A satellite's attitude housing loses heat through its two end faces. Each needs an insulating cover; two are needed a year.

- The end face is 552 mm wide and 370 mm high, and turns into the sides over vertical corners of 40 mm radius.
- The insulation on the adjoining sides begins 42 mm behind the end face.
- A round wheel case, 170 mm in diameter, stands out of the face at its centre.
- Four screw heads, 7.6 mm across, stand at ±227 mm across and ±150 mm up from that centre.
- The cover must follow the corners without a gap and stay put through launch vibration.
- It works in vacuum, in sun and shade.
- The units in the housing give off 60 W, which its roof radiates, and a 20 W heater must hold it at 15 °C.

Corners are where a flat cover would leave bare metal, so this one is a single piece that wraps both. It is a 3 mm blanket of layered metallised film, laid up and cut over a form to a 40 mm inside radius. Round each corner the outermost layer needs 4.7 mm more than the innermost; cut flat to one length, it would pull tight and press the layers together, which lets heat through. The legs run 41 mm back and stop 1 mm short of the side insulation.

At 368 mm high it leaves 1 mm free at top and bottom. The centre hole is 174 mm, 2 mm clear of the wheel case all round. Four 10 mm holes clear the screw heads, so the blanket lies flat and its innermost layer, the only one bonded, holds over its whole face. Loose stitches round the edges and holes tie the other layers to that one, or they could tear off at launch. The film is perforated to let the air out.

Plain felt would be simpler to make, but it insulates far less well in vacuum than layered metallised film and may give off gas. At about 0.01 W/mK in vacuum and a surface emittance of 0.9, 3 mm of felt passes some 165 W/m² from 15 °C to a dark sky, or 30 W over the face's 0.18 m². Two felt covers would lose 60 W, all that the units give off, and the 20 W heater can't make that good while the roof radiates too.

At an effective emittance of 0.03 the film blanket loses about 2 W, so the two covers take some 4 W of the heater's 20 W. The program draws the layers as one solid, without perforations or stitches. The blanket's heat loss and the gas it gives off still need a test before flight.

CAD program (OpenSCAD, mm):

```openscad
// End blanket: layered metallised film, drawn as one solid without its perforations and stitches.

$fn = 192;

FILM_T = 3;
FILM_GAP = 2;
FILM_HOLE_D = 10;
HOUSING_W = 552;
HOUSING_H = 370;
HOUSING_CORNER_R = 40;
WALL_SCREW_IN = 9;
WALL_SCREW_ZS = [-150, 150];
WALL_BLANKET_H = HOUSING_H - 2;
WHEEL_R = 85;
eps = 0.1;

POST_CENTRE = HOUSING_W / 2 - HOUSING_CORNER_R;
END_WALL_HOLES = [for (side = [-1, 1], z = WALL_SCREW_ZS) [side * (POST_CENTRE - WALL_SCREW_IN), z]];

half = HOUSING_W / 2;
leg = -HOUSING_CORNER_R - 1;

// The end face and its two vertical corners, rounded at radius r about the post centres.
module wrapped(r) {
    depth = 2 * HOUSING_CORNER_R;
    offset(r = r)
        translate([-POST_CENTRE, -HOUSING_CORNER_R - depth])
            square([2 * POST_CENTRE, depth]);
}

// The section of the folded sheet, with its legs ending at leg.
module folded() {
    intersection() {
        difference() {
            wrapped(HOUSING_CORNER_R + FILM_T);
            wrapped(HOUSING_CORNER_R);
        }
        translate([-half - 2 * FILM_T, leg])
            square([2 * half + 4 * FILM_T, 2 * FILM_T - leg]);
    }
}

module bore(d, z0, z1, at = [0, 0]) {
    translate([at[0], at[1], z0 - eps])
        cylinder(d = d, h = z1 - z0 + 2 * eps);
}

// it wraps both vertical corners of the end face
difference() {
    rotate([90, 0, 0])
        linear_extrude(height = WALL_BLANKET_H, center = true)
            folded();
    bore(2 * (WHEEL_R + FILM_GAP), 0, FILM_T);
    for (place = END_WALL_HOLES)
        bore(FILM_HOLE_D, 0, FILM_T, place);
}
```
